If the control of an electric cylinder fails to stop in time, the ball nut meets this buffer at the rear end of travel and may press on it with 3,200 N. It sits in a round seat, 28 mm across and 3 mm deep, with a 29.2 mm undercut in the last 1.5 mm before the floor; the floor is solid down to a 16 mm hole. A 15 mm spacer turns in that hole and stands 1 mm proud of the floor. The nut's end face is 24.5 mm across inside its chamfer and stands 9 mm from the floor at the normal end of stroke, of which at least 2 mm must stay free for overrun. The surroundings are greased. 400 a year.

The buffer has to yield a little, survive grease and stay in its seat without glue. I turn it from polyurethane, since 400 simple rings a year do not need a mould. It is 5 mm thick, so it stands 2 mm out of the seat and leaves 4 mm of overrun.

The body is 27.8 mm across. A bead, 29 mm across and 1.3 mm wide, snaps into the undercut and holds the ring; its leading edge has a 0.5 mm chamfer so that it can be pushed in.

The 17 mm bore clears the turning spacer by 1 mm all round and is larger than the hole in the floor, so metal backs the whole ring. The nut presses on π/4 × (24.5² − 17²) = 245 mm², and 3,200 N gives 13 MPa. That suits a slow push at full thrust. So thin a ring will not absorb an unbraked crash at full speed.

CAD program (CadQuery, mm):

```python
"""Rear buffer."""

import cadquery as cq

LEAD_IN = 0.5
BUFFER_SEAT_D = 28
UNDERCUT_D = 29.2
UNDERCUT_W = 1.5
BUFFER_D = BUFFER_SEAT_D - 0.2
BUFFER_L = 5
REAR_BUFFER_BORE = 17
BEAD_D, BEAD_W = UNDERCUT_D - 0.2, UNDERCUT_W - 0.2  # the buffer's bead snaps into the undercut

bead = cq.Workplane("XY").circle(BEAD_D / 2).extrude(BEAD_W).faces("<Z").edges().chamfer(LEAD_IN)

result = (
    cq.Workplane("XY")
    .circle(BUFFER_D / 2)
    .extrude(BUFFER_L)
    .union(bead)
    .cut(cq.Workplane("XY").circle(REAR_BUFFER_BORE / 2).extrude(BUFFER_L))
)
```
